A pale trim piece is wanted on the left end of a delivery vehicle's black plastic bumper, to make the corner stand out.

Positions are from the vehicle's centre line (y, to the left) and the body's height datum (z). The bumper has an upright band from z = 275 to 327. Seen from above, the band curves round the corner: between y = 450 and 610 it falls back by about 75 mm, and its face turns from about 14° to 37° off square. Above and below the band the surface slopes away, so stay on the band.

The piece carries no load but its own weight. It meets stones, washing brushes, sun and -20 to 45 °C. Nothing may pierce the bumper. 50 a year.

The piece has to lie close on a band that curves more sharply toward the corner, so a flat strip would stand off or pull at its ends. I form it from 3 mm polycarbonate sheet to the bumper's own surface, moved out by 0.15 mm for adhesive. Polycarbonate takes stone hits that would crack acrylic, and pale sheet needs no paint to chip. Plain polycarbonate yellows and turns brittle in the sun, so the sheet must be an outdoor grade with a UV-protected face, formed with that face outward.

Seen from the front it measures 140 x 33 mm, from y = 462 to 602 and z = 282 to 315. That leaves 7 mm of upright band below and 12 mm above, so no edge hangs over the slopes.

The edges are routed along the direction in which the sheet leaves its tool, straight ahead of the vehicle. The corners have 4 mm radii. There are no holes or clips: adhesive over the whole back holds it.

CAD program (build123d, mm):

```python
"""Left bumper insert."""

import functools
import math
from build123d import *

HALF = 775  # half width of the locker module
MODULE_FRONT, MODULE_REAR = 388, -4018
GAP = 3  # beside the doors, and between body panels
BOND = 0.15  # adhesive line
SIDES = (-1, 1)  # right, left
X, Y, Z = Vector(1, 0, 0), Vector(0, 1, 0), Vector(0, 0, 1)


def outline(points, holes=()):
    """A flat face through (x, y) or (x, y, corner radius) points, less round holes (x, y, d)."""
    with BuildSketch() as sketch:
        with BuildLine():
            Polyline([p[:2] for p in points], close=True)
        make_face()
        for x, y, r in (p for p in points if len(p) > 2 and p[2]):
            fillet(sketch.vertices().sort_by_distance((x, y, 0))[0], r)
        for x, y, d in holes:
            with Locations((x, y)):
                Circle(d / 2, mode=Mode.SUBTRACT)
    face = sketch.sketch.face()
    return face if face.normal_at().Z > 0 else -face


def oblong(x0, x1, y0, y1, r=0):
    return [(x0, y0, r), (x1, y0, r), (x1, y1, r), (x0, y1, r)]


def mirrored(half):
    """Both halves of an outline that is symmetric about x = 0."""
    return [*half, *[(-p[0], *p[1:]) for p in reversed(half) if p[0]]]


def block(x0, x1, y0, y1, z0, z1):
    return Solid.make_box(abs(x1 - x0), abs(y1 - y0), abs(z1 - z0), Plane((min(x0, x1), min(y0, y1), min(z0, z1))))


WALL, NOSE_WALL, LENS = 4, 4.5, 3
NOSE_REAR, NOSE_FOOT = MODULE_FRONT + 5, 590
NOSE_ROWS = [(860, 1020, 0, 778, 4), (1020, 1020, 0, 778, 4), (1200, 1020, 0, 778, 4), (1440, 1000, 125, 762, 4.2), (1555, 865, 250, 758, 4.6), (1610, 620, 310, 690, 5), (1710, 330, 240, 668, 5)]
FLANK, FACE = 40, 34  # how far the lower body stands outside the module, and outside the nose's face
SKIRT_Y = HALF + FLANK
SEAM_Z, SILL_Z, SHOULDER_Z = 350, 160, 810
TAIL_R = 45
KICK = (270, 350)  # the shoulder rises to the nose between these
DROP = (65, 27)  # and falls to the nose's face between these plan angles
UPPER = ([(6, SHOULDER_Z), (28, 765), (FLANK, 728), (FLANK, 300)], [(6, 856), (22, 826), (FLANK, 728), (FLANK, 300)], [(6, 612), (FACE - 1, 556), (FACE, 520), (FACE, 300)])
LAP, LAP_Z = WALL + BOND, 385  # the lower panels step in behind the upper ones
LOWER = tuple([(o - LAP, LAP_Z + 10), (o - LAP, SEAM_Z - 1), (o, SEAM_Z - 14), (o + swell, 272), (tuck, z)] for o, swell, tuck, z in ((FLANK, 5, 15, SILL_Z), (FLANK, 5, 15, SILL_Z), (FACE, 0, 10, 205)))
BUMPER = ([(FACE - LAP, 460), (FACE - LAP, 416), (21, 390), (21, 362), (25, 350), (33, 340), (38, 327), (38, 275), (24, 215), (12, 200)],) * 3
ARCHES = {"front": (10, 298, 369), "rear": (-2835, 255, 355)}  # centre x, z and radius
LIP_W, LIP_H, LIP_LEAN = 35, 2, 1  # the arch lip stands prouder toward its top
WING_X, QUARTER_X, FASCIA_X, BUMPER_X, TAIL_X = -880, -1930, 790, 941, -4040  # upright seams
FLAP_X, FLAP_Z, FLAP_W = -602, 580, 194
SONARS, SONAR_D = [(-365, 590), (-1360, 565), (-2345, 520), (-3370, 525)], 22
LIDAR_Z = 806
LIDAR_D = 103
LIDAR_H = 72
COVER_AT, COVER_SIZE = (-291, 507), (58, 54)  # the small cover beside the number plate
PLATE_W = 440
STOP_D, STOP_LEFT, STOP_TAIL = 22.5, (-602, 660), (0, 660)
TAIL_LAMP_Y, TAIL_LAMP_Z, TAIL_SONAR_Y, TAIL_SONAR_Z = 600, 620, 450, 520
HEADLAMP_Y, HEADLAMP_Z, HEADLAMP_WINDOW = 505, 745, 36  # a projector behind the foot of each lens
DOORWAY_X = (440, 720)
DOORWAY_Z = (895, 1295)
DOORWAY_LAP = 30
DOOR_CORNER = 50
HATCH_D, SERVICE_HATCH = 260, (-1700, 560)  # in the left service panel, beside the battery's service plug
RIGHT, FRONT = Plane.XZ, Plane.YZ
REAR = Plane((0, 0, 0), x_dir=-Y, z_dir=-X)
CORNER, QUARTER, ROOF = (Plane((0, 0, 0), x_dir=Z.cross(way), z_dir=way) for way in (X - Y, X * math.tan(math.radians(20)) - Y, X * math.tan(math.radians(24)) + Z))


def blend(rows, t):
    while len(rows) > 1:
        rows = [[a + (b - a) * t for a, b in zip(p, q)] for p, q in zip(rows, rows[1:])]
    return rows[0]


def nose_point(turn, t):
    """turn: round the plan, -90 on the right to 90 on the left; t: up the nose, which is upright below 0."""
    z, front, back, half, n = blend(NOSE_ROWS, max(t, 0))
    c, s = math.cos(math.radians(turn)), math.sin(math.radians(turn))
    r = (abs(c) ** n + abs(s) ** n) ** (-1 / n)
    return Vector(back + (front - back) * c * r, half * s * r, z + 960 * min(t, 0))


def nose_normal(turn, t):
    return (nose_point(turn + 0.01, t) - nose_point(turn - 0.01, t)).cross(nose_point(turn, t + 1e-4) - nose_point(turn, t - 1e-4)).normalized()


@functools.cache
def nose_body(out=0.0):
    """All that lies inside the nose's skin, moved out by so much."""
    rings = []
    for level in (k / 20 for k in range(-7, 21)):
        z, points = nose_point(0, level).Z, []
        for turn in range(-90, 91, 5):
            t = level
            for _ in range(4):
                p = nose_point(turn, t) + nose_normal(turn, t) * out
                t += (z - p.Z) * 1e-3 / (nose_point(turn, t + 1e-3).Z - nose_point(turn, t).Z)
            points.append((p.X, p.Y, z))
        rings.append(Wire([Edge.make_spline(points, parameters=list(range(len(points)))), Edge.make_line(points[-1], points[0])]))
    return Solid.make_loft(rings)


def mixed(sections, turn):
    u = min(max((abs(turn) - DROP[1]) / (DROP[0] - DROP[1]), 0), 1)
    return [blend([a, b], u * u * (3 - 2 * u)) for a, b in zip(sections[2], sections[1])]


def shifted(section, out):
    """A section moved outward, run on past both ends and closed level."""
    points = [Vector(*p) for p in section]
    ways = [(b - a).normalized() for a, b in zip(points, points[1:])]
    normals = [Vector(-w.Y, w.X) for w in (ways[0], *ways, ways[-1])]
    points = [points[0] - ways[0] * 24, *points[1:-1], points[-1] + ways[-1] * 24]
    points = [p + (a + b) * (out / (1 + a.dot(b))) for p, a, b in zip(points, normals, normals[1:])]
    return [(points[0].X - 5, 920), *[(p.X, p.Y) for p in points], (points[-1].X - 3, 100)]


def round_nose(turn, off, z):
    p = nose_point(turn, 0) + nose_normal(turn, -0.1) * off
    return Vector(p.X, p.Y, z)


TURNS = range(-69, 70, 3)


@functools.cache
def lower_body(part, out=0.0):
    """All that lies inside the lower body: ruled between its feature lines."""
    sections = {"upper": UPPER, "lower": LOWER, "bumper": BUMPER}[part]
    side, wing, front = shifted(sections[0], out), shifted(sections[1], out), [shifted(mixed(sections, turn), out) for turn in TURNS]
    rings = []
    for k, ((o, z), (wing_o, wing_z)) in enumerate(zip(side, wing)):
        bow = [round_nose(turn, *section[k]) for turn, section in zip(TURNS, front)]
        bow[0].Y, bow[-1].Y = -HALF - wing_o, HALF + wing_o
        edges = [Edge.make_spline(bow, parameters=list(range(len(bow))))]
        for s, end in zip(SIDES, (bow[0], bow[-1])):
            run = [end, (KICK[1], s * (HALF + wing_o), wing_z), (KICK[0], s * (HALF + o), z), (MODULE_REAR, s * (HALF + o), z)]
            arc = [(MODULE_REAR - (TAIL_R + o) * math.sin(a), s * (HALF - TAIL_R + (TAIL_R + o) * math.cos(a)), z) for a in (0, math.pi / 4, math.pi / 2)]
            edges += [*(Edge.make_line(a, b) for a, b in zip(run, run[1:])), Edge.make_three_point_arc(*arc)]
        edges.append(Edge.make_line(arc[2], (arc[2][0], -arc[2][1], z)))
        rings.append(Wire(edges))
    return Solid.make_loft(rings, ruled=True)


def with_lip(arch, out):
    """The upper skirt with the raised lip round a wheel arch."""
    x, z, r = ARCHES[arch]
    rim = r + LIP_W + out * 0.2
    cone = Solid.make_cone(rim + 40, rim, 16, Plane((0, 0, LIP_H + out - 16)))
    lip = Pos(x, -SKIRT_Y, SEAM_Z) * Rot(90 + LIP_LEAN, 0, 0) * Pos(0, z - SEAM_Z, 0) * cone
    return lower_body("upper", out) + (lip & block(x - 500, x + 500, -900, -700, SEAM_Z - 25, 900))


def edge_line(sections, k, view, turns):
    """A feature line of the lower body, as a view sees it."""
    return [tuple(view.to_local_coords(round_nose(turn, *mixed(sections, turn)[k])))[:2] for turn in turns]


def trim(*runs, holes=(), arch=None):
    """A trim outline: points are joined straight, a list of points is a smooth curve."""
    with BuildSketch() as sketch:
        with BuildLine():
            runs = [run if isinstance(run, list) else [run] for run in runs]
            for run, following in zip(runs, runs[1:] + runs[:1]):
                if len(run) > 1:
                    Spline(*run)
                if math.dist(run[-1], following[0]) > 1e-6:
                    Line(run[-1], following[0])
        make_face()
        for x, y, d in [*holes, *([(*ARCHES[arch][:2], 2 * ARCHES[arch][2])] if arch else [])]:
            with Locations((x, y)):
                Circle(d / 2, mode=Mode.SUBTRACT)
    return sketch.sketch.faces().sort_by(SortBy.AREA)[-1]


def sonar_holes(x0, x1):
    return [(x, z, SONAR_D) for x, z in SONARS if x0 < x < x1]


def wing_trim(flap):
    rear, front = WING_X + GAP / 2, FASCIA_X - GAP
    top = edge_line(UPPER, 0, RIGHT, range(-69, -44, 3))
    face = trim((rear, SEAM_Z + 1), (top[-1][0], SEAM_Z + 1), top[::-1], (KICK[1], UPPER[1][0][1]), (KICK[0], SHOULDER_Z), (rear, SHOULDER_Z), holes=sonar_holes(rear, front) + [(*STOP_LEFT, STOP_D)] * (not flap), arch="front")
    face &= outline(oblong(rear - 9, front, 0, 1000))
    return face - outline(oblong(FLAP_X - FLAP_W / 2, FLAP_X + FLAP_W / 2, FLAP_Z - FLAP_W / 2, FLAP_Z + FLAP_W / 2, 26)) if flap else face


MOUTH = [(-600, SEAM_Z + 1), (-535, 418, 20), (535, 418, 20), (600, SEAM_Z + 1)]  # the fascia's opening over the bumper
BAND_JOINT = (389, 400)  # where the band's three sections meet, below and above
BAND_Z = (616, 732)
BAND_OUTER = [(-239, 1525), (-126, 1497), (-5, 1467), (74, 1441), (135, 1402), (175, 1353), (211, 1265), (242, 1147), (267, 1014), (284, 902), (304, 851), (363, 787), (405, 750), (424, 736)]
BAND_INNER = [(-252, 1410), (-122, 1388), (-36, 1366), (6, 1338), (31, 1294), (48, 1193), (64, 978), (74, 768)]
GUIDE = [(-213, 1423), (-96, 1401), (-16, 1377), (32, 1345), (58, 1289), (74, 1168), (88, 926), (94, 786)]  # the light guide's middle
LAMP = [(136, 989, 4), (251, 963, 4), (256, 928, 4), (180, 945, 4), (191, 845, 10), (301, 768, 10), (348, 766, 10), (404, 724, 4), (315, 723, 10), (150, 821, 10)]
GUIDE_FEED = (143, 760)
MIDDLE_FEED = (200, 648)
FEED_D = 6.5
LAMP_PANEL_T, LAMP_PANEL_END = 1, 305  # the lit sheet under a lens ends short of the projector


def band_foot(up):
    return [(u, z + up) for u, z in edge_line(UPPER, 0, CORNER, (-48, -45, -42, -39, -36, -33, -30, -27.3))]


def guide_trim(half=8):
    foot = lambda up: band_foot(36 + up)[1:]
    edge = lambda s: [tuple(Vector(*p) + Vector(-(b[1] - a[1]), b[0] - a[0]).normalized() * s * half)[:2] for p, a, b in zip(GUIDE, [GUIDE[0], *GUIDE], [*GUIDE[1:], GUIDE[-1]])]
    return trim(edge(1)[:-1] + [(GUIDE[-1][0] + half, GUIDE[-1][1] + 6)], foot(half), foot(-half)[::-1], edge(-1)[::-1])


def shell_trim():
    face = outline(oblong(-800, 800, NOSE_FOOT, 1750), [(s * HEADLAMP_Y, HEADLAMP_Z, HEADLAMP_WINDOW) for s in SIDES])
    return face - outline(oblong(-LIDAR_D / 2 - 3, LIDAR_D / 2 + 3, LIDAR_Z - 10, LIDAR_Z + LIDAR_H + 3, 6))


def service_trim(hatch=()):
    return outline(oblong(QUARTER_X + GAP / 2, WING_X - GAP / 2, SEAM_Z + 1, SHOULDER_Z), [*sonar_holes(QUARTER_X, WING_X), *hatch])


def cover_outline(wider=0, higher=0):
    (y, z), w, h = COVER_AT, COVER_SIZE[0] / 2 + wider, COVER_SIZE[1] / 2 + higher
    return outline(oblong(y - w, y + w, z - h, z + h, 8 + higher))


upper = lambda out: lower_body("upper", out)
lower = lambda out: lower_body("lower", out)
bumper = lambda out: lower_body("bumper", out)
OVERLAY = (BOND + LENS, BOND)
PANELS = {
    "nose shell": (nose_body, (0, -NOSE_WALL), FRONT, NOSE_REAR, shell_trim),
    "nose door": (nose_body, OVERLAY, RIGHT, 600, lambda: outline(oblong(*(at + s * DOORWAY_LAP for span in (DOORWAY_X, DOORWAY_Z) for at, s in zip(span, SIDES)), DOOR_CORNER))),
    "band side": (nose_body, OVERLAY, CORNER, 600, lambda: trim(BAND_OUTER, band_foot(3)[::-1], BAND_INNER[::-1], holes=[(*GUIDE_FEED, FEED_D)]) - outline(LAMP)),
    "band middle": (nose_body, OVERLAY, FRONT, 900, lambda: outline(mirrored(list(zip(BAND_JOINT, BAND_Z))), [(*MIDDLE_FEED, FEED_D)])),
    "lamp panel": (nose_body, (BOND + LAMP_PANEL_T, BOND), CORNER, 600, lambda: Face(outline(LAMP).outer_wire().offset_2d(-2)) & outline(oblong(0, LAMP_PANEL_END, 0, 2000))),
    "lamp lens": (nose_body, tuple(out + BOND + LAMP_PANEL_T for out in OVERLAY), CORNER, 600, lambda: Face(outline(LAMP).outer_wire().offset_2d(-1))),
    "roof pane": (nose_body, OVERLAY, ROOF, 1650, lambda: outline(mirrored([(245, -100, 30), (292, 165, 300), (262, 275, 20)]))),
    "fascia": (upper, (0, -WALL), FRONT, FASCIA_X, lambda: trim((-800, SEAM_Z + 1), (800, SEAM_Z + 1), edge_line(UPPER, 0, FRONT, range(57, -58, -3))) - outline([(-620, 300), *MOUTH, (620, 300)]) - cover_outline()),
    "right wing": (lambda out: with_lip("front", out), (0, -WALL), RIGHT, 600, lambda: wing_trim(True)),
    "left wing": (lambda out: with_lip("front", out), (0, -WALL), RIGHT, 600, lambda: wing_trim(False)),
    "service panel": (upper, (0, -WALL), RIGHT, 600, service_trim),
    "left service panel": (upper, (0, -WALL), RIGHT, 600, lambda: service_trim([(*SERVICE_HATCH, HATCH_D + 1)])),
    "rear quarter": (lambda out: with_lip("rear", out), (0, -WALL), RIGHT, 600, lambda: trim(*[p[:2] for p in oblong(TAIL_X + GAP, QUARTER_X - GAP / 2, SEAM_Z + 1, SHOULDER_Z)], holes=sonar_holes(TAIL_X, QUARTER_X), arch="rear")),
    "sill": (lower, (0, -WALL), RIGHT, 600, lambda: lower_trim(oblong(ARCHES["rear"][0], ARCHES["front"][0], SILL_Z, LAP_Z))),
    "rear valance": (lower, (0, -WALL), RIGHT, 600, lambda: lower_trim([(TAIL_X + GAP, 250), (-3200, SILL_Z + 5), (ARCHES["rear"][0], SILL_Z + 5), (ARCHES["rear"][0], LAP_Z), (TAIL_X + GAP, LAP_Z)])),
    "front valance": (lower, (0, -WALL), QUARTER, 600, lambda: valance_trim()),
    "bumper": (bumper, (0, -WALL), FRONT, BUMPER_X, lambda: outline(mirrored([(640, 200), (640, SEAM_Z - 10), (555, 445, 20)]))),
    "light guide": (nose_body, (2 * BOND + LENS + 1.5, 2 * BOND + LENS), CORNER, 600, guide_trim),
    "middle light guide": (nose_body, (2 * BOND + LENS + 1.5, 2 * BOND + LENS), FRONT, 900, lambda: outline(oblong(-BAND_JOINT[0], BAND_JOINT[0], BAND_Z[0] + 24, BAND_Z[0] + 40))),
    "bumper trim": (upper, (BOND + 2, BOND), FRONT, 900, lambda: outline([(-PLATE_W / 2 - 10, 419), (-535, 419, 20), (-600, SEAM_Z + 2), (-613, SEAM_Z + 2), (-539, 428, 29), (-PLATE_W / 2 - 10, 428)])),
    "valance trim": (lower, (BOND + 2, BOND), QUARTER, 600, lambda: valance_strip()),
    "bumper insert": (bumper, OVERLAY, FRONT, 900, lambda: outline(oblong(-602, -462, 282, 315, 4))),
    "rear fascia": (upper, (0, -WALL), REAR, -TAIL_X, lambda: outline(oblong(-850, 850, SEAM_Z + 1, SHOULDER_Z), [(*STOP_TAIL, STOP_D), *[(s * TAIL_SONAR_Y, TAIL_SONAR_Z, SONAR_D) for s in SIDES], *[(s * TAIL_LAMP_Y, TAIL_LAMP_Z, 30) for s in SIDES]])),
    "rear apron": (lower, (0, -WALL), REAR, -TAIL_X, lambda: outline(oblong(-850, 850, 250, LAP_Z))),
}


def lower_trim(points):
    face = outline(points)
    for x, z, r in ARCHES.values():
        face -= Pos(x, z) * Face(Wire.make_circle(r))
    return face


def valance_trim():
    x, z, r = ARCHES["front"]
    seen = lambda p: tuple(QUARTER.to_local_coords(Vector(p)))[:2]
    arch = [seen((x + math.sqrt(r * r - (h - z) ** 2), -HALF - o, h)) for o, h in ((FLANK, LAP_Z), (FLANK + 5, 272), (15, SILL_Z))]
    foot = edge_line(LOWER, -1, QUARTER, (-66, -60, -54, -48, -44, -41.2))
    end = [seen(round_nose(-40.9, FACE, h)) for h in (272, LAP_Z)]
    return trim(arch, foot, *end)


def valance_strip():
    """The bumper's trim runs on down the valance's front edge."""
    edge = valance_trim().bounding_box().max.X
    return outline(oblong(edge - 8, edge - 1, 284, SEAM_Z - 15))


@functools.cache
def panel_plane(name):
    """The panel's own frame: z along its draw, the origin under its middle."""
    _, _, view, floor, edge = PANELS[name]
    middle = edge().bounding_box().center()
    return Plane(Location(view) * Pos(round(middle.X), round(middle.Y), floor))


def panel_edge(name):
    _, _, view, floor, edge = PANELS[name]
    return panel_plane(name).location.inverse() * Location(view) * Pos(0, 0, floor) * edge()


@functools.cache
def panel(name):
    """A formed panel: the skin's wall, trimmed along the draw."""
    body, (outer, inner), *_ = PANELS[name]
    own = panel_plane(name).location.inverse()
    with BuildPart() as part:
        extrude(panel_edge(name), amount=1000, dir=Z)
        add(own * body(outer), mode=Mode.INTERSECT)
        add(own * body(inner), mode=Mode.SUBTRACT)
    return part.part


def make_right_bumper_insert():
    return panel("bumper insert")


piece = make_right_bumper_insert()

with BuildPart() as part:
    add(piece.mirror(Plane.YZ))

result = part.part
```
